On the top edge of a toy's remote, two small keys correct the steering. 200,000 a year.

The key drops sideways into an open notch before the case is closed. The notch is 14.2 mm long at its floor, which lies 2.4 mm below the key's axis; the other half of the case then closes it 2.8 mm above the axis. Measure along the axis from the switch's tip. The case wall begins at 1.3 mm and is 1.4 mm thick. The switch has a tip of 3.5 mm, on the axis, and works at 1.3 N within 0.25 mm. Two stop ribs, 1 mm thick, stand 7 mm to each side of the axis, 0.45 mm behind the switch's tip. They are there because a finger could tear the switch off its board.

The notch decides the form. The key must slide in from the open side, so its retaining flange sticks out only at the two ends: 16.4 mm long against 14 for the cap, and both are 4.4 mm high. The flange is 1 mm thick and has 0.3 mm of play behind the wall.

The cap is hollow, in moulded ABS, and stands about 2 mm proud of the wall. A rib 1.4 mm thick crosses its middle and presses the switch. The ends are left solid where the stop ribs stand. The switch works within 0.25 mm. A harder push makes it and its board give by another 0.2 mm; then the ends land on the ribs, which take the rest of the finger's force.

The gate lies on one end of the flange, inside the case.

The part in build123d (millimetres):

```python
"""Trim button."""

import math
from build123d import *

WALL = 0.9  # of a rib for which no thickness is given; this key's rib has 1.4
REMOTE_WALL = 1.4
KEY_RISE = 2.4
TRIM_SIZE = (14, 4.4)
KEY_FLANGE = 1
KEY_PLAY = 0.3


def inset(outline, by):
    """The outline moved inward."""
    turn = math.copysign(1, sum(a[0] * b[1] - b[0] * a[1] for a, b in zip(outline, outline[1:] + outline[:1])))
    moved = []
    for a, b, c in zip(outline[-1:] + outline[:-1], outline, outline[1:] + outline[:1]):
        u, v = (Vector(q[0] - p[0], q[1] - p[1]).normalized() for p, q in ((a, b), (b, c)))
        reach = turn * by / max(1 + u.dot(v), 0.3)
        moved.append((b[0] - (u.Y + v.Y) * reach, b[1] + (u.X + v.X) * reach))
    return moved


def ruled(*rings):
    """A solid through rings of corners."""
    return Solid.make_loft([Wire.make_polygon(ring) for ring in rings], ruled=True)


def prism(outline, z0, z1, draft=0):
    """The outline at z0, drawn in by the draft on its way to z1."""
    far = inset(outline, abs(z1 - z0) * math.tan(math.radians(draft)))
    return ruled([(x, y, z0) for x, y in outline], [(x, y, z1) for x, y in far])


def strip(a, b, width):
    """The outline of a rib or slot from a to b."""
    side = Vector(a[1] - b[1], b[0] - a[0]).normalized() * (width / 2)
    return [(p[0] + k * side.X, p[1] + k * side.Y) for p, k in ((a, -1), (b, -1), (b, 1), (a, 1))]


def hull(circles, grow, z):
    """The outline that a band takes round circles (x, y, radius), which are listed anticlockwise."""
    ways = []
    for (x, y, r), (u, v, s) in zip(circles, circles[1:] + circles[:1]):
        ways.append(math.atan2(v - y, u - x) - math.acos((r - s) / math.hypot(u - x, v - y)))
    spot = lambda c, a: Vector(c[0] + (c[2] + grow) * math.cos(a), c[1] + (c[2] + grow) * math.sin(a), z)
    edges = []
    for c, after, a, b in zip(circles, circles[1:] + circles[:1], ways[-1:] + ways[:-1], ways):
        edges += [Edge.make_three_point_arc(spot(c, a), spot(c, a + (b - a) % math.tau / 2), spot(c, b)), Edge.make_line(spot(c, b), spot(after, b))]
    return Wire(edges)


def band(circles, grow, z0, z1, draft=0):
    """That outline at z0, drawn in by the draft on its way to z1."""
    if not draft:
        return Solid.extrude(Face(hull(circles, grow, z0)), (0, 0, z1 - z0))
    return Solid.make_loft([hull(circles, grow, z0), hull(circles, grow - abs(z1 - z0) * math.tan(math.radians(draft)), z1)], ruled=True)


def corners(half_x, half_y, radius, at=(0, 0)):
    """The corner circles of a rounded rectangle."""
    return [(at[0] + i * (half_x - radius), at[1] + k * (half_y - radius), radius) for i, k in ((1, -1), (1, 1), (-1, 1), (-1, -1))]


def rib(a, b, z0, z1, thick=WALL):
    """A drafted rib from a to b that is thick at its free edge z1."""
    return prism(inset(strip(a, b, thick), -abs(z1 - z0) * math.tan(math.radians(0.6))), z0, z1, 0.6)


def key_cap(outline, flange, high):
    """A hollow button on a flange, with a rib across it that bears on its switch; z = 0 is the flange's underside."""
    with BuildPart() as key:
        add(outline(-0.2, KEY_FLANGE, high, 1))
        fillet(key.faces().sort_by(Axis.Z)[-1].edges(), 0.7)
        add(flange)
        add(outline(-1.3, -0.1, high - 1.2, 1).cut(rib((0, -12), (0, 12), high, -0.2, 1.4)), mode=Mode.SUBTRACT)
    return key.part


KEY_HIGH = KEY_FLANGE + KEY_PLAY + REMOTE_WALL + KEY_RISE

outline = lambda grow, z0, z1, draft: band(corners(TRIM_SIZE[0] / 2 + 0.2, TRIM_SIZE[1] / 2 + 0.2, 1.5), grow, z0, z1, draft)

result = key_cap(outline, band(corners(TRIM_SIZE[0] / 2 + 1.2, TRIM_SIZE[1] / 2, 0.8), 0, 0, KEY_FLANGE), KEY_HIGH - 0.2)
```
